One flat carrier a year is needed for the centre of a walking robot used in the dry, where it holds two drive motors and passes loads to a hinge at either end. From its centre, with x along the motors and y along the robot, the 37 mm motors lie on its top face along y = 0, under clamps with 18 mm wide feet that reach y = ±35 and have screw points at x = ±34 and ±62, y = ±30; a 3 mm peg from each motor reaches 2.8 mm below that face at x = ±63. Each hinge bracket has 2.4 mm holes at x = ±13 and 31 and 41 mm from the centre, hangs down from y = ±45.2 outwards and can pass in a knock of 12 N m at its pin, which grows to 15 N m towards the motors, while each motor twists by up to 2 N m.

The hinge knock sets the thickness. Across the weakest line, 142 mm less an 18 mm slot, 3 mm sheet has a section modulus of 186 mm³, so 15 N m gives about 81 MPa if the whole width shares it. At 2 mm it would be 181 MPa, with little left for uneven sharing near the bracket. Three millimetres also holds the full 2.8 mm of each peg.

The plate is 142 mm wide because the outer clamps' feet end at x = ±71. It is 90 mm long, which backs both rows of bracket screws and stops 0.2 mm short of the hanging part of each bracket.

I have the outline and two 18 x 5 mm slots laser-cut from 6061-T6. The 2.4 mm screw holes and 3.1 mm peg holes are drilled in a jig, since clamps, pegs and brackets must all line up. The corners have a 1 mm radius.

CAD program (FreeCAD, mm):

```python
"""Middle plate."""

import FreeCAD as App
import Part
from FreeCAD import Vector

PLATE_L, PLATE_CORNER = 142, 1
MIDDLE_PLATE_T = 3
PLATE_INNER = 45
SLOT_L, SLOT_W, SLOT_Y = 18, 5, 17.5  # two slots in the middle plate
BRACKET_ROWS, BRACKET_GAUGE = (10, 20), 26
HINGE_Y = 51  # from the middle axle
METAL_HOLE = 2.4
SADDLE_X = (34, 62)
SADDLE_HOLES = 60
PEG_Z = 8
PEG_HOLE = 3.1
MIDDLE_MOTOR_X = 55  # motor's front face from x = 0


def pairs(rows, gauge):
    """Two holes side by side in each row."""
    return [(side * gauge / 2, y) for y in rows for side in (-1, 1)]


def rounded_plate(length, width, y=0):
    """Plate centred on (0, y), with its upright edges rounded."""
    box = Part.makeBox(length, width, MIDDLE_PLATE_T, Vector(-length / 2, y - width / 2, 0))
    upright = [e for e in box.Edges if e.BoundBox.ZLength > MIDDLE_PLATE_T / 2]
    return box.makeFillet(PLATE_CORNER, upright)


def holes(points, diameter):
    """Cylinders to cut through the plate."""
    return [Part.makeCylinder(diameter / 2, MIDDLE_PLATE_T + 2, Vector(x, y, -1)) for x, y in points]


SADDLE_POINTS = [(side * x, way * SADDLE_HOLES / 2) for side in (-1, 1) for x in SADDLE_X for way in (-1, 1)]
MIDDLE_PEGS = pairs([0], 2 * (MIDDLE_MOTOR_X + PEG_Z))
MIDDLE_PLATE_HOLES = SADDLE_POINTS + pairs([way * (HINGE_Y - y) for way in (-1, 1) for y in BRACKET_ROWS], BRACKET_GAUGE)

plate = rounded_plate(PLATE_L, 2 * PLATE_INNER)
slots = [rounded_plate(SLOT_L, SLOT_W, y) for y in (-SLOT_Y, SLOT_Y)]
plate = plate.cut(holes(MIDDLE_PLATE_HOLES, METAL_HOLE) + slots + holes(MIDDLE_PEGS, PEG_HOLE))

result = plate
Part.show(result)
```
